Some labs connect their analyser through 25-pin or USB ports. These sit in a small box that lies loose on the machine's deck, and this part encloses them from above.

Datum: centre of the box's floor plate, at deck level; x right, y back, z up.
- 25-pin sockets at x -13, z 19, one facing front and one back: shell 40 × 9, two M3 ears 47 apart, 14 deep.
- Twin USB module facing front at x 36, z 17: mouths 6.4 × 13.4 at ±6, M3 ears 34 apart, 45 deep.
- Floor plate 124 × 88 × 1.5, underside 3.5 above the deck, with 3.4 holes at (±56, -7).
- Free deck: x -80 to 69, between two screw heads, and y -48 to 67. In front of it the machine's cover rises to a rib, y -71 to -51, whose top is at z 20.
- Plugs are pushed and pulled by hand; a 25-pin plug's hood is 54 wide, 16 thick and 42 long. Dry indoor use, in sight of the user.
- 400 a year.

At 400 a year a box this simple doesn't earn a mould. One blank of 1.5 mm aluminium is laser-cut with all its port openings, folded down on four sides and painted.

It measures 128 × 92 × 45 mm, which leaves 0.5 mm between its walls and the floor plate and keeps the box within the free deck. The walls reach the deck, so they hide the raised floor. Small open corners let the four flanges fold without touching.

The 25-pin opening is 41 × 10 in both front and back walls. The USB mouths have separate 7 × 14 openings, with metal left between them. Ear holes are 3.4 for M3 screws. Two 4.2 holes in the roof take pressed standoffs in line with the floor's holes, so the floor is screwed on from below.

The front ports set the height. In a case 30 high, with the ports at the brief's heights, a 25-pin hood would reach down to z 11 and a USB plug's grip to about z 9, but the rib 5 mm in front of the box stands at z 20; pushing the box right back leaves only 26 mm for a hood of 42. So all four walls are 15 mm longer at the foot, and roof, ports and floor plate stand that much higher: the 25-pin sockets at z 34, the USB module at z 32 and the floor plate's underside 18.5 above the deck. The plugs pass 6 and 4 mm above the rib. Sockets and floor plate are held by the case and keep their shapes; their designers are asked to place them 15 mm above the brief's heights.

CAD program (CadQuery, mm):

```python
"""Interface case. The brief's datum lies at (154, 197, 232) here, with the axes the same way; the "printer" ports are the 25-pin ones."""

import cadquery as cq

REAR_DECK = 232
SHEET = 1.5
BOX_X, BOX_Y, BOX_TOP, BOX_FIX = (90, 218), (151, 243), 277, [(98, 190), (210, 190)]


def block(x, y, top, edges, radius):
    """A block standing on the rear deck, with the chosen edges rounded."""
    return (
        cq.Workplane("XY", origin=(x[0], y[0], REAR_DECK))
        .box(x[1] - x[0], y[1] - y[0], top - REAR_DECK, centered=False)
        .edges(edges)
        .fillet(radius)
    )


BOX_PORTS = {"printer": (141, 266), "usb": (190, 264)}  # (x, z) of the sockets, so high that the front plugs pass over the cover's rib

(x0, x1), (y0, y1), t = BOX_X, BOX_Y, SHEET

# Two bent sheets, crossing in the top
x_span, y_span = (x0 + 3.2, x1 - 3.2), (y0 + 3.2, y1 - 3.2)
front_rear = block(x_span, (y0, y1), BOX_TOP, "|X and >Z", 2 * t).cut(
    block(x_span, (y0 + t, y1 - t), BOX_TOP - t, "|X and >Z", t)
)
sides = block((x0, x1), y_span, BOX_TOP, "|Y and >Z", 2 * t).cut(
    block((x0 + t, x1 - t), y_span, BOX_TOP - t, "|Y and >Z", t)
)
case = front_rear.union(sides)

# Printer ports, through both walls
u, v = BOX_PORTS["printer"]
printer = cq.Workplane("XZ", origin=(u, y0, v))
case = case.cut(printer.rect(41, 10).extrude(-(y1 - y0)).edges("|Y").fillet(2))
case = case.cut(printer.pushPoints([(-23.5, 0), (23.5, 0)]).circle(3.4 / 2).extrude(-(y1 - y0)))

# USB ports, through the wall at y0 only
u, v = BOX_PORTS["usb"]
usb = cq.Workplane("XZ", origin=(u, y0, v))
case = case.cut(usb.pushPoints([(-6, 0), (6, 0)]).rect(7, 14).extrude(-t))
case = case.cut(usb.pushPoints([(-17, 0), (17, 0)]).circle(3.4 / 2).extrude(-t))

# Fixing holes in the top
case = case.cut(
    cq.Workplane("XY", origin=(0, 0, BOX_TOP)).pushPoints(BOX_FIX).circle(4.2 / 2).extrude(-t)
)

result = case
```
